- Rear half of a toy robot's left shoulder. It joins the arm to a driven hub, yet lets a child pose the arm.
- Datum: shoulder axis, the pod's middle (outward positive) and the parting plane with the front half, whose outline it follows.
- Front half: posts 13.4 mm above the axis and, 1 mm outward, 12 mm below it. Their 4.1 mm spigots stand 1 mm proud, for 2.2 × 6.5 mm screws from behind.
- Hub: 10.2 mm, from the inner side to −8 mm. A groove 8 mm across takes a wall at −19.1 to −17.6. An 8 × 1.5 mm O-ring sits at −14.1 in an 8.15 mm groove and needs 25 % squeeze.
- Upper arm: 24.6 × 26.6 mm (27 mm at mid-width) with 2.6 mm bevelled corners, centred 1 mm outward, top 1.5 mm above the axis. Its rear wall has a 7.4 mm hole 12 mm below the axis. A notch 12 mm wide, open at the top and reaching 6.2 mm below the axis, lets the hub in.
- The arm must sit without play, hang plumb and take a 67 N pull.
- 100,000 a year.

Arm and hub can both be trapped between two half shells, so this is an open ABS moulding with 1.5 mm walls that leaves its mould straight backward.

The socket touches the upper arm only on its bevels, with a gap at the flat faces. The screws pull the halves together and wedge the arm tight. Bevels that fit line to line just as the halves meet would not do so surely: an arm moulded 0.1 mm thin would have 0.1 mm of play, and a thick one would hold the halves apart. So each of this half's two bevels is set back 0.2 mm and has a crush rib 0.35 mm high, which presses the arm onto the front half's plain bevels. The crests reach 0.15 mm into an arm of nominal size, which at 45° is 0.21 mm front to back, and the bevels behind them leave it 0.28 mm. The flat between them would clear the arm by only 0.13 mm at mid-width, so it is set back 0.15 mm too and also leaves 0.28 mm. Together these take up 0.2 mm of scatter front to back either way.

The lower screw's boss, 7 mm across, passes through the hole in the arm. A 67 N pull therefore meets the boss and does not rely on friction. The screw's well leaves the boss a wall of about 1.15 mm, which the pull loads with only 3 MPa of shear.

The inner wall has an 8.3 mm hole and runs in the hub's groove, which keeps the pod on. The O-ring's seat is 10.4 mm, which leaves 1.12 mm for the 1.5 mm cord, the 25 % asked for.

A saddle rib near the hub's end bears on its upper side. Its bore is set 0.1 mm low, which takes up the running play, so the arm does not droop.

The part in FreeCAD (millimetres):

```python
"""Left pod back. x runs outward from the pod's middle, y backward from the parting plane and z up from the ground: the shoulder axis is at z = 187."""

import math
import FreeCAD as App
import Part
from FreeCAD import Vector

POD_X = 62
ARM_X = POD_X + 1  # 1 mm outside the pod's middle so that the robot's hand clears its knee
SHOULDER = (0, 187)
WALL, DRAFT, CORE_DRAFT = 1.5, 1, 0.6
PLAY = 0.2  # on running diameters
FAR = 60  # runs clear through any piece
SMALL = (2.2, 6.5, 4.2, 1.8, 1.75, 2.5, 4.2, 4.7, 7)
SPIGOT, SCREW_FLOOR = 1, 1.4  # a post's end locates in the other half; the head bears behind this floor
JOURNAL = 10.2
GROOVE = 8
RING_SEAT = 3
POD_INNER, POD_RING = 19.1, -14.1
POD = [(0, -POD_INNER - 0.13), (10.8, 0.27 - POD_INNER), (17.2, -13, 10), (20.3, -5, 14), (20.3, 5, 14), (16.5, 13.5, 12), (9, 18.4, 5), (0, 18.9)]
POD_CRADLE = (186.5, 187.6)  # this rib holds the upper arm's top
POD_CAP, POD_BARRELS, POD_SCREWS = (13.6, 11.4, 207.8), [(15.6, 193.2), (15.8, 183.2)], [(0, 200.4), (ARM_X - POD_X, 175)]
UPPER_ARM, UPPER_HALF, UPPER_BEVEL = [(-13.5, 188.5), (13.5, 188.5), (13.5, 151, 8), (8, 144.6, 4), (-13.5, 144.6, 10.3)], 12.3, 2.6
BEVEL_RELIEF, FLAT_RELIEF, CRUSH_RIB = 0.2, 0.15, 0.35  # take up 0.2 mm of scatter front to back, whether the arm is thin or thick
ROCKER_END = 54
STOP_EDGE = 2.6
SADDLE = (-9.8, -8.2)
SAG = PLAY / 2  # the saddle's bore is set this far below the shoulder axis, so that the arm hangs plumb


def spot(axis, u, v, h):
    """The point at height h along the axis; u and v are the other two coordinates in the order x, y, z."""
    return Vector(*{"x": (h, u, v), "y": (u, h, v), "z": (u, v, h)}[axis])


def tan(degrees):
    return math.tan(math.radians(degrees))


def rect(u0, u1, v0, v1):
    return [(u0, v0), (u1, v0), (u1, v1), (u0, v1)]


def flipped(corners):
    return [(-c[0], *c[1:]) for c in corners]


def both(half):
    """A symmetric outline from its right half."""
    return [*half, *flipped([c for c in half[::-1] if c[0]])]


def outline(corners, inset=0):
    """A closed wire in the XY plane round the corners (u, v, radius), moved inward by the inset."""
    points, radii = [Vector(c[0], c[1], 0) for c in corners], [c[2] if len(c) > 2 else 0 for c in corners]
    count = len(points)
    ways = [(points[(k + 1) % count] - points[k]).normalize() for k in range(count)]
    hand = math.copysign(1, sum(points[k - 1].cross(points[k]).z for k in range(count)))
    turns = [math.atan2(ways[k - 1].cross(ways[k]).z, ways[k - 1].dot(ways[k])) for k in range(count)]
    inward = [Vector(-w.y, w.x, 0) * hand for w in ways]
    moved = [points[k] + (inward[k - 1] + inward[k]) * (inset / (1 + math.cos(turns[k]))) for k in range(count)]
    lead = [max(r - inset * math.copysign(1, turn * hand), 0.2) * abs(math.tan(turn / 2)) if r else 0 for r, turn in zip(radii, turns)]
    room = [min(1, ((moved[k] - moved[k - 1]).Length - 0.1) / (lead[k - 1] + lead[k] + 1e-9)) for k in range(count)]
    lead = [lead[k] * min(room[k], room[(k + 1) % count]) for k in range(count)]
    edges = []
    for k in range(count):
        start, end = moved[k] - ways[k - 1] * lead[k], moved[k] + ways[k] * lead[k]
        edges.append(Part.LineSegment(moved[k - 1] + ways[k - 1] * lead[k - 1], start).toShape())
        if radii[k]:
            crown = moved[k] + (ways[k] - ways[k - 1]).normalize() * (lead[k] * abs(math.tan(turns[k] / 4)))
            edges.append(Part.Arc(start, crown, end).toShape())
    return Part.Wire(edges)


def pad(u0, u1, v0, v1, h0=-0.2, h1=30, draft=-0.5):
    """A rectangle in x and z lofted from y = h0 to h1, narrowing by the draft."""
    wires = []
    for h, inset in [(h0, 0), (h1, (h1 - h0) * tan(draft))]:
        points = [spot("y", u, v, h) for u, v in rect(u0 + inset, u1 - inset, v0 + inset, v1 - inset)]
        wires.append(Part.makePolygon(points + points[:1]))
    return Part.makeLoft(wires, True, True)


def turned(axis, u, v, profile, inset=0, seam=203):
    """A profile (radius, height, corner radius) revolved about the line through u, v; its two ends are closed to that line."""
    profile = [(c[0] or 1, *c[1:]) for c in profile]  # a cone ends in a small flat
    whole = Part.Face(outline([*profile, *flipped(profile[::-1])], inset))
    half = whole.common(Part.makeBox(300, 600, 2, Vector(0, -300, -1))).Faces[0]
    solid = half.revolve(Vector(0, 0, 0), Vector(0, 1, 0), 360)
    angle = math.radians(seam)
    out, along = spot(axis, math.cos(angle), math.sin(angle), 0), spot(axis, 0, 0, 1)
    solid.Placement = App.Placement(spot(axis, u, v, 0), App.Rotation(out, along, out.cross(along), "XYZ"))
    return solid


def peg(axis, u, v, d, h0, h1, draft=CORE_DRAFT):
    """A round pin, d across at h0 and narrowing to h1."""
    return turned(axis, u, v, [(d / 2, h0), (d / 2 - abs(h1 - h0) * tan(draft), h1)])


def united(solid, *others):
    for other in others:
        solid = solid.fuse(other).removeSplitter()
    return solid


def less(solid, *tools):
    for tool in tools:
        solid = solid.cut(tool)
    return solid


def bosses(places, screw=SMALL):
    """The towers round the screw wells."""
    return [peg("y", *p, screw[8], -0.2, FAR, -CORE_DRAFT) for p in places]


def wells(places, screw=SMALL):
    """Well for the head, clearance hole, and the seat for the post's spigot."""
    seat, bore, well = screw[6] / 2, screw[5] / 2, screw[7] / 2
    profile = [(seat + 0.05, -0.5), (seat + 0.05, SPIGOT), (bore, SPIGOT), (bore, SPIGOT + SCREW_FLOOR), (well, SPIGOT + SCREW_FLOOR),
               (well + FAR * tan(CORE_DRAFT), FAR)]
    return [turned("y", *p, profile) for p in places]


def bearing(axis, u, v, d, h0, h1):
    return peg(axis, u, v, d, h0, h1, 0)


def pod_skin(inset):
    """Ball, cap and the housings of two barrels."""
    foot, crown, top = POD_CAP
    parts = [turned("x", *SHOULDER, POD, inset, 180),
             turned("z", 0, 0, [(foot, 198), (crown, top - 0.2, 1), (0, top)], inset, -90)]
    parts += [turned("y", *p, [(4.9, -3), (4.6, 12.5, 4)], inset) for p in POD_BARRELS]
    return united(*parts)


def pod_openings():
    """The upper arm's socket, with a crush rib on each bevel that the screws draw onto the arm; lip, O-ring seat and saddle for the driven hub."""
    flat, deep = UPPER_HALF - UPPER_BEVEL, UPPER_ARM[1][0]
    face = deep - (flat + 1) * tan(DRAFT)
    side, rear = UPPER_HALF + 0.1, face + 0.3 + FLAT_RELIEF
    slant = flat + face + BEVEL_RELIEF * math.sqrt(2)  # x + y all along the bevel
    crest, rise = flat + 0.7, CRUSH_RIB * math.sqrt(2)  # near the flat, as the arm's bevel narrows toward its top
    rib = [(crest + rise, slant - crest - rise), (crest, slant - crest - rise), (crest - 0.03, slant - crest + 0.03)]  # free to leave the mould
    quarter = [(UPPER_HALF + 0.3, 0), (side, slant - side), *rib, (slant - rear, rear)]
    socket = both([*((x, -y) for x, y in quarter[:0:-1]), *quarter])
    points = [Vector(x + ARM_X - POD_X, y, 160) for x, y in socket]
    return [Part.Face(Part.makePolygon(points + points[:1])).extrude(Vector(0, 0, UPPER_ARM[0][1] + 0.3 - 160)),
            bearing("x", *SHOULDER, GROOVE + 0.3, -25, -15), bearing("x", *SHOULDER, JOURNAL + PLAY, WALL - POD_INNER, SADDLE[0] - 1.2),
            bearing("x", SHOULDER[0], SHOULDER[1] - SAG, JOURNAL + PLAY, SADDLE[0] - 1, ROCKER_END - POD_X + 0.3)]


def ring_rib():
    return pad(POD_RING - RING_SEAT / 2, POD_RING + RING_SEAT / 2 - 0.2, SHOULDER[1] - 8, SHOULDER[1] + 8)


def saddle():
    return pad(*SADDLE, SHOULDER[1] + STOP_EDGE, SHOULDER[1] + 22)


def arm_cradle():
    return pad(POD_RING + 0.5, 25, *POD_CRADLE)


def make_left_pod_back():
    cavity = less(pod_skin(WALL), ring_rib(), arm_cradle(), saddle(), *bosses(POD_SCREWS))
    front = Part.makeBox(600, 300, 600, Vector(-300, -300, -300))
    pod = less(pod_skin(0), cavity, front)
    socket, *bores = pod_openings()
    socket = socket.cut(peg("y", *POD_SCREWS[1], SMALL[8] + 0.04, -1, 30, -CORE_DRAFT))
    return less(pod, *bores, socket, *wells(POD_SCREWS)).removeSplitter()


result = make_left_pod_back()
Part.show(result)
```
